The wheel head of a lifting linkage hangs between two links, and a stub on each link is its pivot. From the centre plane outward, a buffer guide fills the space up to 26.5 mm; the head's flanged bush, 10 mm in bore, runs from 28 to 35 mm; the link is a 6 mm aluminium plate from 38 to 44 mm with a rounded end of 13 mm radius, a 10 mm hole and a 90° countersink 12 mm wide in its outer face. A second link moves past at 47.75 mm. Each stub carries up to 1.2 kN and turns through 66°, outdoors. It is never taken out of its link. 24 a year are required.

There is little room on either side of the link, and the joint is permanent, so the stub is pressed in and riveted flush into the countersink. That rules out free-cutting 303, whose sulphides tend to crack when it is upset. I turn it from 304, with a plain end for riveting. The program shows the stub after riveting, and its 12 mm head would not pass the 10 mm hole. For turning, the end stays 10.045 mm in diameter and runs on to 44.3 mm, 0.3 mm proud of the link. The countersink takes 16 mm³ more than the plain end fills, which is 0.2 mm of its length; the rest allows for a small lead-in chamfer, and any surplus is dressed flush.

The load sits at the middle of the bush, 6.5 mm from the link: 1,200 × 6.5 = 7.8 N·m, or about 80 MPa on 10 mm. The bush sees 1,200 / (10 × 7) = 17 MPa.

A 22 mm collar, 2.6 mm thick, seats on the link and keeps the stub square. It fits within the link's 26 mm wide end. Its other face stands 0.4 mm off the bush's flange, because the head is a weldment and varies in width. The journal is 9.96 mm in diameter and stops at 27 mm, just clear of the buffer guide.

The part in CadQuery (millimetres):

```python
"""Head stub, drawn as riveted. Pressed in up to its collar with a plain end up to z = 44.3, which is then riveted flush in the link's countersink."""

import cadquery as cq

RUN, PRESS, EDGE = 0.04, 0.045, 0.5  # off a running shaft, onto a pressed one, chamfer
WELD_PLAY = 0.4
PIN = 10
BUSH_FLANGE = 1
LINK_T = 6
CRANK_IN = 38
STUB_COLLAR = 22
STUB_HEAD = 12
HEAD_IN = 25
HEAD_OUT = 34
CHANNEL = (14.1, 1.5)
CHANNEL_FLOOR = HEAD_IN + CHANNEL[1]
CRANK_OUT = CRANK_IN + LINK_T

face = HEAD_OUT + BUSH_FLANGE + WELD_PLAY
bottom = CHANNEL_FLOOR + EDGE
run_r = (PIN - RUN) / 2
press_r = (PIN + PRESS) / 2
collar_r = STUB_COLLAR / 2
head_r = STUB_HEAD / 2

result = (
    cq.Workplane("XZ")
    .polyline([
        (0, bottom),
        (run_r - EDGE, bottom),
        (run_r, bottom + EDGE),
        (run_r, face),
        (collar_r - 0.3, face),
        (collar_r, face + 0.3),
        (collar_r, CRANK_IN - 0.3),
        (collar_r - 0.3, CRANK_IN),
        (press_r, CRANK_IN),
        (press_r, CRANK_OUT - (head_r - press_r)),
        (head_r, CRANK_OUT),
        (0, CRANK_OUT),
    ])
    .close()
    .revolve(360, (0, 0, 0), (0, 1, 0))
)
```
